In the wheeled base of a service robot, four columns hold up a platform on which the waist joint stands. This part is that platform. The datum is the centre of its top face, x across and y rearward.

- Columns below: steel tubes 40 mm square with 2 mm wall, centred at x, y = ±110.
- Driven upright on top: foot x 3 to 18, y ±72. M8 threads at x = 10.5, y = ±25 and ±62; 6 mm dowels at y = ±44.
- Second upright: foot x −73 to −58, y ±35. M8 threads at x = −65.5, y = ±22.
- A cable harness rises through x −54 to −40, y −15 to 22.
- Load: about 400 N of weight, and up to 330 Nm about x from either upright.
- Indoors, dry. 5 a year.

The platform has to join steel columns rigidly, so it is S235 plate, laser cut and welded to them. At 276 mm square it stands 8 mm past the columns' outer faces, which leaves a ledge for the weld.

The thickness is 10 mm. As a beam between the column rows it sees half the 330 Nm. The windows part it into strips, and the second upright bears on the outer one, which is 83 mm wide, or 74 less a bolt hole. Half the weight adds 200 × 220 / 4 = 11,000 Nmm there: 176,000 / (74 × 10²/6) = about 143 MPa, against the steel's 235. At 8 mm it would be about 223, only 5% under, which is too little for a peak load. The columns' designer is asked to make them 254 mm long instead of 256, so that the top stays at its height. The uprights' M8 × 25 bolts still reach 15 mm into their threads. The driven upright stands on the strip between the windows, which is only 67 mm wide, or 58 less a bolt hole: there the same sum gives about 284 MPa at 8 mm, over the steel's 235, and 182 at 10 mm. The true stress is lower, as this foot is longer than both windows and bridges them: at its outer bolts, 48 mm from the column rows, the strip sees (330,000 / 220 + 100) × 48 = 76,800 Nmm, or about 79 MPa at 10 mm.

The bolt holes are 9 mm, for play. The two dowel holes are 6.03 mm, so that they alone place the driven upright. A laser can't hold that size, and welding moves the plate, so these two are left out of the cutting, and drilled and reamed after welding. The 28 × 70 mm window lies between the uprights' feet and passes the harness. Its edge at x = −54.7 is only 0.7 mm from the cables, and if left sharp would chafe them as the robot drives. So the window's edges are rounded to 1 mm above and below after the cutting, and the harness's designer is asked for a braided sleeve there, at most 0.5 mm thick to fit the gap. The 70 × 130 mm window takes out about 0.70 kg, where nothing stands.

The part in FreeCAD (millimetres):

```python
"""Deck. z = 0 is its underside; the brief's datum, the top face, lies at z = DECK_T."""

import FreeCAD as App
import Part
from FreeCAD import Vector

CLEAR = {2: 2.4, 2.5: 2.9, 3: 3.4, 4: 4.5, 5: 5.5, 6: 6.6, 8: 9}


class XT60:
    """A keyed two-pole power plug (Amass XT) with its right-angle sockets."""
    height = 8.2  # 30 A on 4 mm2; its 15.6 x 8.2 pass a bore of 18


SHIELD_T = 7
ENCODER_T = 3
BOARD_T = 1.6


class WAIST:
    """A hollow joint module. Its axis is z; z = 0 is the output face, and the motor lies below it."""
    gear_len = 42
    stator_len = 30
    hub_t = 5
    flange_t = 10
    brake_len = 14
    plug = XT60

    # Heights along the axis, from the output face down.
    gear_z = -hub_t - gear_len
    seat_z = gear_z - flange_t
    stator_z = gear_z - 6
    end_z = stator_z - stator_len - 3
    brake_z = end_z - SHIELD_T
    encoder_z = brake_z - brake_len - 1
    board_z = encoder_z - ENCODER_T - 3
    top_z = board_z - BOARD_T
    cable_z = top_z - plug.height / 2


DECK_W, DECK_T = 276, 10
WAIST_T = 15
WAIST_HALF = 75  # middle to the inside of a cheek
STAND_BOLTS = (-62, -25, 25, 62)
STAND_DOWELS = (-44, 44)
IDLER_BOLTS = (-22, 22)
IDLER_GAP = 2
STAND_AT = WAIST_HALF + WAIST.seat_z - WAIST_T / 2  # the middle of the driven upright along the axis
IDLER_AT = -WAIST_HALF + IDLER_GAP + WAIST_T / 2
WINDOW_X, WINDOW_ROUND = WAIST_HALF + WAIST.cable_z + 4, 1  # the harness's window: its middle, and the rounding that keeps its edges from chafing the cables
DOWEL_HOLE = 6.03


def rounded_plate(x, length, width, radius):
    """A plate of the deck's thickness with round corners, its middle at x."""
    plate = Part.makeBox(length, width, DECK_T, Vector(x - length / 2, -width / 2, 0))
    return plate.makeFillet(radius, [e for e in plate.Edges if e.BoundBox.ZLength > DECK_T / 2])


def holes(places, d, depth):
    """Holes that go in against each place's z."""
    return [Part.makeCylinder(d / 2, depth, p, Vector(0, 0, -1)) for p in places]


def stand_holes(thickness):
    """Bolt and dowel holes for the two uprights of a waist joint whose axis is x."""
    at = lambda along, across: [Vector(along, a, thickness) for a in across]
    bolts = holes(at(STAND_AT, STAND_BOLTS) + at(IDLER_AT, IDLER_BOLTS), CLEAR[8], thickness)
    return bolts + holes(at(STAND_AT, STAND_DOWELS), DOWEL_HOLE, thickness)


deck = rounded_plate(0, DECK_W, DECK_W, 12)
deck = deck.cut(rounded_plate(WINDOW_X, 28, 70, 12))
deck = deck.cut(rounded_plate(75, 70, 130, 15))
window_edges = [e for e in deck.Edges
                if e.BoundBox.ZLength < 0.1 and abs(e.CenterOfMass.x - WINDOW_X) < 15]
deck = deck.makeFillet(WINDOW_ROUND, window_edges)
deck = deck.cut(stand_holes(DECK_T))

result = deck
Part.show(result)
```
